Our roller brush has a PVC core, 60 mm outside and 50 mm bore. Each end needs a hub that centres it on a stainless stub shaft of 14.97 mm. 400 hubs a year.

A 6 mm spring pin, 60 mm long, goes across hub and stub. Its ends drive the core through two open slots, 6.3 mm wide and 24 mm deep, measured from the core's end; the pin lies 20 mm in. Torque is 3 N m, 7 N m at peak. The user pulls the worn brush off lengthwise and pushes a new one on, on site, perhaps with grit about. At one end the core must also be able to creep up to 3 mm along the hub as it warms and cools. The hub runs at 430 rpm in water spray.

The pin carries the torque straight from stub to core, about 7 N m / 0.055 m = 127 N at each end at peak. The hub only has to centre the core and hold the pin, so it can be plastic. Acetal hardly swells in water, slides on PVC and does not seize on a stainless shaft. It is turned from rod, with a reamed bore and a cross hole for the pin.

The plug is 49.7 mm in diameter, 0.3 mm under the core's bore. The core slides on it by hand and can creep. Its 40 mm length keeps the brush from wobbling, and puts the pin in the middle. A 1 mm lead-in helps to find the bore.

A 4 mm flange of 60 mm, the core's own diameter, gives the brush an end stop. The pin, 24 mm from the flange's outer face, then sits 20 mm into the core and ends at least 0.6 mm short of the slot's bottom, even where its free ends are 6.7 mm across.

The pin needs wider slots in the core. A 6 mm slotted spring pin (ISO 8752) is 6.4 to 6.7 mm across when free, and its ends, which stand 5 mm out of the plug, spring back toward that. They can jam in 6.3 mm slots, which are up to 0.4 mm too narrow, and the brush then won't go on by hand. The core's designer is therefore asked to make the slots 7 mm wide before hubs and brushes are ordered; that leaves the thickest pin 0.3 mm of play. The hub's own shape does not depend on the slots' width.

CAD program (FreeCAD, mm):

```python
"""Brush hub. z = 0 is the flange's outer face, and z points away from the core, whose end lies at z = -4."""

import FreeCAD as App
import Part
from FreeCAD import Vector

EDGE = 0.5  # chamfer of turned ends and mouths
SHAFT_D = 15
CORE_D = 60
CORE_BORE = 50
HUB_D, HUB_FLANGE, HUB_DEPTH, PIN_D, PIN_IN = CORE_D, 4, 40, 6, 20


def half_section(outside, inside):
    """Section of a turned piece, from its outside and its bore as (diameter, z), both rising in z."""
    points = [Vector(d / 2, 0, z) for d, z in outside + inside[::-1]]
    return Part.Face(Part.makePolygon(points + points[:1]))


def bar(d, z0, z1, edge=EDGE):
    """Outside of a plain round length with chamfered ends."""
    return [(d - 2 * edge, z0), (d, z0 + edge), (d, z1 - edge), (d - 2 * edge, z1)]


def bore(d, z0, z1, edge=EDGE):
    """A plain bore with chamfered mouths."""
    return [(d + 2 * edge, z0), (d, z0 + edge), (d, z1 - edge), (d + 2 * edge, z1)]


def pin_hole(z):
    return Part.makeCylinder(PIN_D / 2, 2 * HUB_D, Vector(0, -HUB_D, z), Vector(0, 1, 0))


PIN_Z, PLUG_Z = -HUB_FLANGE - PIN_IN, -HUB_FLANGE - HUB_DEPTH
HUB = ([(CORE_BORE - 2.3, PLUG_Z), (CORE_BORE - 0.3, PLUG_Z + 1), (CORE_BORE - 0.3, -HUB_FLANGE)] + bar(HUB_D, -HUB_FLANGE, 0),
       bore(SHAFT_D, PLUG_Z, 0))

hub = half_section(*HUB).revolve(Vector(0, 0, 0), Vector(0, 0, 1), 360)
hub = hub.cut(pin_hole(PIN_Z))

result = hub
Part.show(result)
```
